Phones up to 160 mm tall and 12 mm thick lean back against this upright, on top of a desktop charging station. We make 20,000 stations a year, with one of these in each.

Take heights from the deck's top and x from its middle. The deck is 250 mm wide. Across its full width runs a groove, 6.2 mm wide and 2 mm deep, for this part's foot. Only a notch, 30 mm wide and cut through the deck from its front edge, breaks the groove in the middle, from x = -15 to 15. Four wood screws, 2 mm thick, come up through the groove at x = ±30 and ±90 and reach 12.3 mm into the part. A phone's foot rests against a lip 36 mm in front of the upright's face, so it leans at about 17 degrees and must be caught no lower than its middle. Tablets stand behind and should stay in view, so go no higher than 95 mm.

Worst load: a 4 N push backward at the top edge. Hands brush the edges daily.

At 17 degrees the middle of a 160 mm phone is about 77 mm above the deck. The upright stands 81 mm high, just above that, and leaves the tablets behind in view.

It is a 6 mm board of laminated bamboo, routed to a flat outline, with the strips upright. It fills the groove with 0.2 mm of glue play. The foot adds 2 mm below the deck's top.

The 4 N push gives 4 x 81 = 324 N·mm. The foot's edge presses on the deck 3 mm from the screw line, so the screws share 324 / 3 = 108 N, or 27 N each. Their pilots are 1.5 mm across and centred in the thickness, so that the edge doesn't split, and 13 mm deep so that the tips don't bottom.

The sides taper by 5.5 degrees from 250 mm at the deck. The top corners have a 7 mm radius and the free edges 1 mm, for the hands. One edge misses this: the foot's front lower edge lies bare in the deck's notch and is drawn sharp. It must be broken with sandpaper there.

CAD program (CadQuery, mm):

```python
"""First divider. z = 0 is the foot's underside, 2 mm below the deck's top."""

from math import radians, tan
import cadquery as cq

BOARD = 6  # sanded to thickness within 0.1
EASE = 1  # radius on free edges; the foot's lower edges are drawn sharp; break the front one where the deck's notch bares it
PLAY = 0.2  # in the deck's groove
HOUSING = 2  # depth of the deck's groove
WIDTH = 250
DIVIDERS = 4
DIVIDER_R = 7
TAPER = 5.5
FIRST_H, STEP_H = 81, 26.5  # above the deck
DIVIDER_H = [FIRST_H + STEP_H * k for k in range(DIVIDERS)]
SCREWS = 4
SCREW_PITCH = 60
PILOT_D = 1.5
PILOT_DEEP = 13
SCREW_X = [(k - (SCREWS - 1) / 2) * SCREW_PITCH for k in range(SCREWS)]


def eased_board(outline, above, within=WIDTH):
    """An upright board about y = 0. Its free edges, above a height and within a reach of the middle, are rounded."""
    return (
        cq.Workplane("XZ")
        .placeSketch(outline)
        .extrude(BOARD / 2, both=True)
        .faces("|Y")
        .edges()
        .filter(lambda e: e.Center().z > above and abs(e.Center().x) < within)
        .fillet(EASE)
    )


height = DIVIDER_H[0]
straight = 0

knee, top = HOUSING + straight, HOUSING + height
half = [(WIDTH / 2, 0), (WIDTH / 2, knee), (WIDTH / 2 - (top - knee) * tan(radians(TAPER)), top)]
outline = (
    cq.Sketch()
    .polygon([*half, *[(-x, z) for x, z in reversed(half)], half[0]])
    .vertices("not <Y")
    .fillet(DIVIDER_R)
    .reset()
)
pilots = (
    cq.Workplane("XY")
    .pushPoints([(x, 0) for x in SCREW_X])
    .circle(PILOT_D / 2)
    .extrude(PILOT_DEEP)
)

result = eased_board(outline, PLAY).cut(pilots)
```
